- Job: the upper end stop for impellers clamped on a pump shaft. It passes the clamping force to a wire ring and keeps that ring in its groove.
- Datum: upper face of the top impeller, on which the part stands.
- Shaft: 15.95 mm.
- Wire ring: 1.6 mm wire, half sunk in a round groove, its centre 6.13 above the datum; 17.6 across outside.
- A nut at the shaft's lower end pushes everything up with about 8.3 kN.
- A plate with a 24 mm hole lies 12.5 above the datum.
- Clean water to 70 °C.
- 5,000 a year.

An open wire ring under 8.3 kN would climb out of its groove if a flat face pushed it. I give the part a 45° seat that meets the wire from below and outside, so the clamping force also presses the ring inward. Above the seat a 17.7 mm recess surrounds the ring with 0.05 a side, and it cannot spread.

The wedge tries to burst the part. The hoop pull is 8.3 kN / 2π = 1.3 kN, on a section of 21.8 mm², which is 61 MPa. 304 bears that easily.

It is turned from 22 mm stock with a 16 mm bore, 8 long. The seat begins 5 above the impeller, where the wire's position puts it, and the recess is open at the top, so ring and seat can be seen during fitting.

The model, in OpenSCAD:

```openscad
// Stop cover.

$fn = 96;

BORE = 16;
SPACER_D = 22;
CAP_L = 8;
STOP_SEAT = 5;
STOP_BORE = 17.7;

eps = 0.01;

module ring(outer, inner, height) {
    linear_extrude(height = height)
        difference() {
            circle(d = outer);
            circle(d = inner);
        }
}

module seat() {
    rotate_extrude()
        polygon([
            [0, STOP_SEAT - BORE / 2],
            [STOP_BORE / 2, STOP_SEAT + (STOP_BORE - BORE) / 2],
            [STOP_BORE / 2, CAP_L + eps],
            [0, CAP_L + eps]
        ]);
}

difference() {
    ring(SPACER_D, BORE, CAP_L);
    seat();
}
```
